A robot's forearm needs a hollow middle piece between its roll hub and the fork that holds the wrist. Take the hub's shoulder and the roll axis as datum. The hub seats on the end of its 100 mm spigot, 3.15 mm long, so that its shoulder stays 0.15 mm clear, and has six M6 screws that come from behind on a 76 mm circle, at 45, 90, 135, 225, 270 and 315 degrees from the top; a 6 mm dowel sits at the bottom of that circle. A 54 mm tube runs through on the axis, with a wire bundle above it at 35 mm radius. The fork's face is 401.15 mm ahead, with M8 threads at 45 mm to each side and 55 mm up, and at 44 mm to each side and 48 mm down, and 6 mm dowels 58 mm up and 62 mm down. A crash stop bends the hub joint with about 2,900 N m. The fixed ring round the hub has a dot on its left, seen from behind, level with the axis; the piece needs a dot that stands in line with it at the roll axis's zero. Yearly need: 3,000.

The piece must be light, hollow and different in section at each end, which points to a casting. At 3,000 a year a steel die pays, so it is gravity die cast in A356 round a sand core, and only its ends and screw seats are milled.

Tipping over the edge of the 100 mm spigot, the crash moment puts about 12.5 kN on the worst M6 screw. The rear end therefore stays solid for about 21 mm ahead of the spigot, apart from the tube's hole and a 12 mm slot for the wires, and has threads 15 mm deep. Ahead of it the wall thins to about 6 mm at top and bottom, and 10 mm at the flat sides.

The waist is an oval about 115 mm deep. It flares downward to the front flange, because the lower dowel sits 62 mm below the axis. That flange is 14 mm thick under the screws, and pockets milled in from the sides let the M8 screws be fitted from behind it. The pocket wall nearest the axis's height is 12.5 mm from the screw's centre, so the floor is flat out to 7 mm and the 13 mm head seats fully. With the wall at 10 mm, its 5.5 mm corner radius would run 2 mm under the head and stand 0.4 mm high at the head's edge. About 10 mm of metal is left between the pockets and the hollow.

Each half of the die slides 42 mm along the flange's top, and would drag on a flat one. The top therefore falls by 2 degrees each way from the middle, or 1.5 mm over that length. The middle is raised for this, not the corners lowered, which keeps the metal above the screws. It stands up to 1.5 mm above the fork's flat edge, which only shows.

The part in CadQuery (millimetres):

```python
"""Neck. The roll axis is X, ahead is -X and up is +Z; the hub's shoulder is at x = -303.85."""

import math
import cadquery as cq

DIE_DRAFT = 2
LEAD = 0.5
PITCH = {3: 0.5, 4: 0.7, 5: 0.8, 6: 1.0, 8: 1.25, 10: 1.5, 12: 1.75}
TAP_DRILL = {3: 2.5, 4: 3.3, 5: 4.2, 6: 5.0, 8: 6.8, 10: 8.5, 12: 10.2}
CLEAR = {3: 3.4, 4: 4.5, 5: 5.5, 6: 6.6, 8: 9, 10: 11, 12: 13.5}


def polar(r, angle, at=(0, 0)):
    return at[0] + r * math.cos(math.radians(angle)), at[1] + r * math.sin(math.radians(angle))


def oblong(u0, u1, v0, v1, r):
    return [(u0 + r, v0 + r, r), (u1 - r, v0 + r, r), (u1 - r, v1 - r, r), (u0 + r, v1 - r, r)]


def inset(rim, by):
    return [(u, v, r - by) for u, v, r in rim]


def arcs(rim):
    """Start, middle and end of the arc that each circle gives to the rim."""
    normals = [math.degrees(math.atan2(b[1] - a[1], b[0] - a[0]) - math.acos((a[2] - b[2]) / math.dist(a[:2], b[:2])))
               for a, b in zip(rim, rim[1:] + rim[:1])]
    out = []
    for (u, v, r), first, last in zip(rim, normals[-1:] + normals, normals):
        sweep = (last - first) % 360
        out.append([polar(r, first + sweep * k / 2, (u, v)) for k in range(3)])
    return out


def outline(work, rim):
    """Draws the rim on a workplane."""
    (start, middle, end), *others = arcs(rim)
    work = work.moveTo(*start).threePointArc(middle, end)
    for start, middle, end in others:
        work = work.lineTo(*start).threePointArc(middle, end)
    return work.close()


def slab(rim, start, end, draft, edge):
    """The rim drawn toward -Y from start to end, narrowing by the draft, with its far edge rounded."""
    far = inset(rim, (end - start) * math.tan(math.radians(draft)))
    near = outline(cq.Workplane("XZ", origin=(0, -start, 0)), rim)
    return outline(near.workplane(offset=end - start), far).loft(ruled=True).faces("<Y").edges().fillet(edge)


def section(x, z0, z1, y0, y1, n):
    """A full oval across X, drafted both ways from y = 0. n: 2 is an ellipse, 6 nearly square."""
    z, half, edges = (z0 + z1) / 2, (z1 - z0) / 2, []
    turns = [k * math.pi / 400 for k in range(401)]
    rise = [math.sin(t) ** (2 / n) if 0 < k < 400 else 0 for k, t in enumerate(turns)]
    for high in (y0, y1):
        lean = math.tan(math.radians(DIE_DRAFT)) * abs(high)
        fine = [cq.Vector(x, high * r, z + (half - lean * r) * math.copysign(abs(math.cos(t)) ** (2 / n), math.cos(t)))
                for t, r in zip(turns, rise)]
        run = [0]
        for a, b in zip(fine, fine[1:]):
            run.append(run[-1] + (b - a).Length)
        points = []
        for k in range(1, 12):
            s = run[-1] * k / 12
            i = sum(length <= s for length in run) - 1
            points.append(fine[i] + (fine[i + 1] - fine[i]) * ((s - run[i]) / (run[i + 1] - run[i])))
        ways = [cq.Vector(0, way * high, -lean).normalized() * (run[-1] / 12) for way in (1, -1)]
        edges.append(cq.Edge.makeSpline([fine[0], *points, fine[-1]], tangents=ways,
                                        parameters=[float(k) for k in range(13)], scale=False))
    return cq.Wire.assembleEdges(edges)


def even(rows, count=24):
    """Rows at even steps, on curves that pass through the given ones without overshoot."""
    steps = [math.hypot(b[0] - a[0], max(abs(v - u) for u, v in zip(a[1:5], b[1:5]))) for a, b in zip(rows, rows[1:])]
    rates = [[(v - u) / h for u, v in zip(a, b)] for a, b, h in zip(rows, rows[1:], steps)]
    slopes = [rates[0], *([2 * p * q / (p + q) if p * q > 0 else 0 for p, q in zip(a, b)] for a, b in zip(rates, rates[1:])), rates[-1]]
    out = []
    for i in range(count):
        s, k = i * sum(steps) / (count - 1), 0
        while k < len(steps) - 1 and s > steps[k]:
            s, k = s - steps[k], k + 1
        t, h = s / steps[k], steps[k]
        out.append([(1 + 2 * t) * (1 - t) ** 2 * a + t * (1 - t) ** 2 * h * p + t * t * (3 - 2 * t) * b + t * t * (t - 1) * h * q
                    for a, b, p, q in zip(rows[k], rows[k + 1], slopes[k], slopes[k + 1])])
    return out


def limb(rows):
    """A smooth solid through rows (along, across from, across to, depth from, depth to, fullness)."""
    return cq.Workplane(obj=cq.Solid.makeLoft([section(*row) for row in even(rows)]))


def blend(part, solid, radius):
    """Adds the solid to the part, with a fillet where the two meet."""
    old = cq.Compound.makeCompound(part.edges().vals() + solid.edges().vals())
    return (
        part.union(solid)
        .edges()
        .filter(lambda e: old.distance(cq.Vertex.makeVertex(*e.positionAt(0.5).toTuple())) > 1e-3)
        .fillet(radius)
    )


def drills(plane, origin, spots, *steps):
    """Stepped drills (diameter, depth) with a pointed end, that go along the plane's normal."""
    profile, depth = [(0, -1)], -1
    for d, end in steps:
        profile += [(d / 2, depth), (d / 2, end)]
        depth = end
    profile.append((0, depth + steps[-1][0] / 2 * math.tan(math.radians(20))))
    tool = cq.Workplane("XZ").polyline(profile).close().revolve(360, (0, 0, 0), (0, 1, 0)).val()
    return cq.Workplane(plane, origin=origin).pushPoints(spots).eachpoint(lambda loc: tool.moved(loc), True)


DOWEL, DOWEL_DEPTH = 6, 9
NECK_REAR, NECK_FRONT, NECK_WALL, NECK_COLLAR_D, NECK_FLAT_Y = -304, -705, 6, 150, 50
NECK_ROWS = [(-700, -76, 66, -54, 54, 2.8), (-680, -64, 66, -50, 50, 2.5), (-650, -53, 65, -47, 47, 2.3), (-600, -50, 65, -46, 46, 2.2),
             (-480, -51, 65, -46, 46, 2.2), (-420, -61, 65, -46, 46, 2.2), (-365, -73, 66, -47, 47, 2.3), (-320, -73, 68, -58, 58, 2.3)]
NECK_FLAT = [(-628, 0, 41), (-378, 0, 41)]
JOINT_FLANGE = [(0, -30, 48), (38, -48, 16), (42, 52, 16), (0, 53.5, 16), (-42, 52, 16), (-38, -48, 16)]  # the top falls 1.5 to each side, as draft
FORK_SCREWS = [(45, 55), (-45, 55), (-44, -48), (44, -48)]
FORK_DOWEL = [(0, -62), (0, 58)]
NECK_SCREW_X = NECK_FRONT + 14
TUBE_D = 54
HUB_CIRCLE = 76
NECK_PILOT = 100
WIRE_SLOT = (12, 41)  # width, and radius of the floor of the hub's slot; this one is cut 1 mm deeper. The plugs pass the empty bore, and the guide tube then shuts the harness into the slot
HUB_ANGLES = (45, 90, 135, 225, 270, 315)  # from the wire slot; the dowel is opposite to it


def neck_skin():
    flats = slab(NECK_FLAT, 0, NECK_FLAT_Y, DIE_DRAFT, 3).mirror("XZ", union=True)
    collar = (
        cq.Workplane("YZ", origin=(NECK_REAR, 0, 0))
        .circle(NECK_COLLAR_D / 2)
        .extrude(-28)
        .faces("<X").edges().fillet(8)
    )
    flange = (
        outline(cq.Workplane("YZ", origin=(NECK_FRONT, 0, 0)), JOINT_FLANGE)
        .extrude(NECK_SCREW_X + 3 - NECK_FRONT)
        .faces(">X").edges().fillet(2)
    )
    # lug on top of the collar
    lug = slab(oblong(NECK_REAR - 13, NECK_REAR - 2, 60, 88, 4), 0, 14, 3, 1.5).mirror("XZ", union=True)
    # pad on the collar's side
    pad = slab(oblong(NECK_REAR - 19, NECK_REAR - 1.5, -40, -12, 4), 58, NECK_COLLAR_D / 2 - 0.2, 3, 0.5)

    skin = blend(limb(NECK_ROWS), flats, 10)
    skin = blend(skin, collar, 10)
    return skin.union(flange).union(lug).union(pad)


def neck_room():
    rows = [(-720, -30, 46, -35, 35, 2), (-690, -32, 47, -36, 36, 2), (-640, -40, 54, -37, 37, 2),
            *((x, z0 + NECK_WALL, z1 - NECK_WALL, y0 + NECK_WALL, y1 - NECK_WALL, n) for x, z0, z1, y0, y1, n in NECK_ROWS[3:-1]),
            (NECK_REAR - 24, -64, 60, -44, 44, 2.3)]
    tube = cq.Workplane("YZ", origin=(NECK_REAR - 30, 0, 0)).circle((TUBE_D + 4) / 2).extrude(40)
    return limb(rows).union(tube)


neck = neck_skin().cut(neck_room())

# rear pilot
r = NECK_PILOT / 2
neck = neck.cut(
    cq.Workplane("XY")
    .polyline([(NECK_REAR, 0), (NECK_REAR, r + LEAD), (NECK_REAR - LEAD, r), (NECK_REAR - 3, r), (NECK_REAR - 3, 0)])
    .close()
    .revolve(360, (0, 0, 0), (1, 0, 0))
)

# hub screws, hub dowel and wire slot
shoulder = (NECK_REAR - 3, 0, 0)
neck = (
    neck
    .cut(drills("ZY", shoulder, [polar(HUB_CIRCLE / 2, a) for a in HUB_ANGLES], (6, 15), (TAP_DRILL[6], 15 + 3 * PITCH[6])))
    .cut(drills("ZY", shoulder, [(-HUB_CIRCLE / 2, 0)], (DOWEL, DOWEL_DEPTH), (DOWEL - 0.2, DOWEL_DEPTH + 2)))
    .cut(outline(cq.Workplane("YZ", origin=shoulder),
                 oblong(-WIRE_SLOT[0] / 2, WIRE_SLOT[0] / 2, 18, WIRE_SLOT[1] + 1, 5.5)).extrude(-26))
)

# fork screws and fork dowel
front = (NECK_FRONT, 0, 0)
neck = (
    neck
    .cut(cq.Workplane("YZ", origin=front).pushPoints(FORK_SCREWS).circle(CLEAR[8] / 2).extrude(16))
    .cut(drills("YZ", front, FORK_DOWEL, (DOWEL, DOWEL_DEPTH), (DOWEL - 0.2, DOWEL_DEPTH + 2)))
)

# screw head seats
for y, z in FORK_SCREWS:
    rim = oblong(NECK_SCREW_X, NECK_SCREW_X + 52, z - 12.5 - 9.5 * (z < 0), z + 12.5 + 9.5 * (z > 0), 5.5)  # the corner radius stays clear of the head
    seat = outline(cq.Workplane("XZ", origin=(0, math.copysign(60, y), 0)), rim)
    neck = neck.cut(seat.extrude(math.copysign(68 - abs(y), y)))

# One of two dots that stand in line at an axis's zero: they give the motor's turn, and its encoder the rest.
neck = neck.cut(drills("ZX", (NECK_REAR - 4, -NECK_COLLAR_D / 2, 0), [(0, 0)], (2, 1.5)))

result = neck
```
